In a delivery robot's wheel suspension, this part joins the clamp that grips a fixed wheel axle to the slider that moves up and down. Take the middle of the clamp's top face as datum, x outward and y rearward. The clamp, 31.75 mm along x and 54 along y, hangs below on two M8 screws that come up at (0, ±17.5). The slider sits on top from x = 0 to 16, where a recess 72 mm wide in its underside takes this part, with two M6 screws that come down at (8, ±7) and enter 6 mm. Two 4 mm dowels at (10, ±22) run through all three and set the wheel's toe. At worst the tyre, at x = 65, carries the whole laden robot, 638 N. A thin brake lead must also be tied at (−59, −17), and moves with the wheel. Indoor use, 4,000 a year.

The tyre's load tries to peel the joint open about the part's outer edge, 7.9 mm from the slider's screws. They take 638 × 49.1 / 7.9 = 4.0 kN between them, so the threads need a strong, thick plate. I use S355, 9.53 mm thick, which gives the M8 threads more than seven turns and holds the M6 screws by six.

A flat laser-cut plate is enough. Its main block copies the clamp's 31.75 × 54 mm, so the clamp bears on its whole face. The dowel holes are reamed to 3.98 for a press fit, because play there would turn the wheel out of line.

A tail 20 mm wide runs inward to x = −82, with two 5 mm notches at −59 that keep the cable tie from sliding. An 8 mm radius eases the corner where it leaves the block. Zinc plating protects the steel; holes and threads are masked.

CAD program (CadQuery, mm):

```python
"""Axle beam. Joins one axle's clamp to its slider, so that each wheel rises and falls by itself. Its tail carries the brake's lead."""

import cadquery as cq

SIDES = (1, -1)  # rear, front
SLIDER = (31.75, 146, 63.5)
CLAMP_W = 54
CLAMP_SCREW_Y = 17.5
DOWELS = [(10, s * 22) for s in SIDES]
DOWEL_HOLE = 3.98
BEAM_T, BEAM_W, BEAM_SCREWS = 9.53, 20, [(8, s * 7) for s in SIDES]  # screws and dowels are given from the middle of the clamp
BEAM_TAIL, BEAM_TIE, TIE_NOTCH_D = 82, 59, 5  # inward from the clamp: the beam's end, which the brake's lead has risen clear of, and that lead's tie


def holes(d, points):
    return cq.Workplane("XY").pushPoints(points).circle(d / 2).extrude(BEAM_T)


beam = (
    cq.Workplane("XY")
    .rect(SLIDER[0], CLAMP_W)
    .extrude(BEAM_T)
    .union(
        cq.Workplane("XY")
        .box(BEAM_TAIL, BEAM_W, BEAM_T, centered=False)
        .translate((-BEAM_TAIL, -CLAMP_W / 2, 0))
    )
    .edges(cq.selectors.NearestToPointSelector((-SLIDER[0] / 2, BEAM_W - CLAMP_W / 2, BEAM_T / 2)))
    .fillet(8)
    .cut(holes(TIE_NOTCH_D, [(-BEAM_TIE, y - CLAMP_W / 2) for y in (0, BEAM_W)]))
)
for d, points in ((8, [(0, s * CLAMP_SCREW_Y) for s in SIDES]), (6, BEAM_SCREWS), (DOWEL_HOLE, DOWELS)):
    beam = beam.cut(holes(d, points))

result = beam
```
